For a picking robot's upper arm, the piece between two bend joints.

- The joints' axes are parallel and 240 mm apart. Each joint has a neck 102 mm long, measured from its axis and turned 30° off the line between the axes, both to the same side. The part joins the two neck faces.
- Each neck face: 104 mm across; four 4.3 mm holes, ±20 in the plane of the bend and ±35 along the joint axes, with screws that reach 14 mm past the face; two 5.5 mm locating holes, 3 deep, at ±45 in the plane of the bend.
- Load: 38 Nm at peak, in any direction.
- A 4.8 mm cable bundle runs inside. A 3 mm camera lead runs outside and needs one tying point on the side.
- Sun, dust, some rain.
- Needed: 20 a year.

The necks fix the ends: their face centres come out 240 − 2 × 102 × cos 30° = 63.3 mm apart, tilted 60° to each other. An arc of 63.3 mm radius meets both faces squarely.

A bent hollow with screw bosses inside can't be drawn off a simple core, and twenty a year pay for no tool. Sintered PA12 makes it in one piece.

The section is 104 mm outside with a 4 mm wall. 38 Nm on 30,000 mm³ would be 1.3 MPa in a straight tube. So tight a bend raises it to about 3 MPa on its inside, reckoned as a curved beam without the thickenings. PA12 breaks at some 45 MPa, so stiffness rules, and the full diameter gives that cheaply. Four thickenings of 17 mm follow the bend from end to end. They hold the 3.1 mm pilot holes, 16 deep, and stiffen the wall. Two 5 mm pegs on each face place the tube on the neck. They don't spare the screws the twist: they have 0.25 mm of play all round, the 3.9 mm screws only 0.2 mm. 38 Nm on four screws at 40 mm radius is 236 N each, or 4 MPa on average over 14 mm of thread, which the thickenings bear.

A small bridge on the flank, with a 4.8 × 1.8 mm opening, takes a cable tie for the lead.

The part in CadQuery (millimetres):

```python
"""Bent tube. Middle of the upper arm, about the centre of its bend."""

import math
import cadquery as cq

UPPER_ARM = 240
CRANK = 30
PEG_D = 5
TUBE_SEAM = 5.5
NECK = 102
R = 52
WALL = 4
SCREWS = (40, 70)
PILOT = 3.1
BOSS = 16
TIE_BRIDGE = 3.4

BEND_RADIUS = (UPPER_ARM / 2 / math.cos(math.radians(CRANK)) - NECK) / math.tan(math.radians(CRANK))
PEGS = [(R - 7, 0), (7 - R, 0)]


def polar(r, degrees):
    return r * math.cos(math.radians(degrees)), r * math.sin(math.radians(degrees))


def section(side, degrees):
    """The plane across the tube at that angle from the middle of the bend. Its z points into the tube."""
    turn = side * degrees
    return cq.Plane(
        origin=(*polar(BEND_RADIUS, turn), 0),
        xDir=(*polar(side, turn), 0),
        normal=(*polar(1, turn - side * 90), 0),
    )


def turned(points, plane):
    """Revolves an outline of (radius, height) about the plane's axis."""
    outline = cq.Plane(origin=plane.origin, xDir=plane.xDir, normal=plane.yDir * -1)
    return cq.Workplane(outline).polyline(points).close().revolve(360, (0, 0, 0), (0, 1, 0))


profile = (
    cq.Sketch()
    .circle(R)
    .circle(R - WALL, mode="s")
    .rarray(SCREWS[0] * 1.04, SCREWS[1] * 1.04, 2, 2)
    .circle(8.5)
    .reset()
    .push(PEGS)
    .circle(4.5)
    .reset()
    .clean()
)
tube = (
    cq.Workplane(section(-1, CRANK))
    .placeSketch(profile)
    .revolve(2 * CRANK, (BEND_RADIUS, 0, 0), (BEND_RADIUS, 1, 0))
)

tie_bridge = (
    cq.Workplane("YZ", origin=(BEND_RADIUS, 0, -R))
    .polyline([(-4, 1), (-2.4, 1), (-2.4, -1.8), (2.4, -1.8), (2.4, 1), (4, 1), (4, -TIE_BRIDGE), (-4, -TIE_BRIDGE)])
    .close()
    .extrude(2, both=True)
)
tube = tube.union(tie_bridge)

for side in (-1, 1):
    face = section(side, CRANK)
    seam = section(side, CRANK - math.degrees(TUBE_SEAM / BEND_RADIUS))
    tube = tube.cut(turned([(R - 0.6, 0), (R + 0.4, 1), (R + 0.4, 0)], face))
    tube = tube.cut(turned([(R + 0.6, -1), (R - 0.5, 0), (R + 0.6, 1)], seam))
    # a ring with pilot holes and two locating pegs
    tube = tube.cut(cq.Workplane(face).rarray(*SCREWS, 2, 2).circle(PILOT / 2).extrude(BOSS))
    tube = tube.union(cq.Workplane(face).pushPoints(PEGS).circle(PEG_D / 2).extrude(-2.5))

result = tube
```
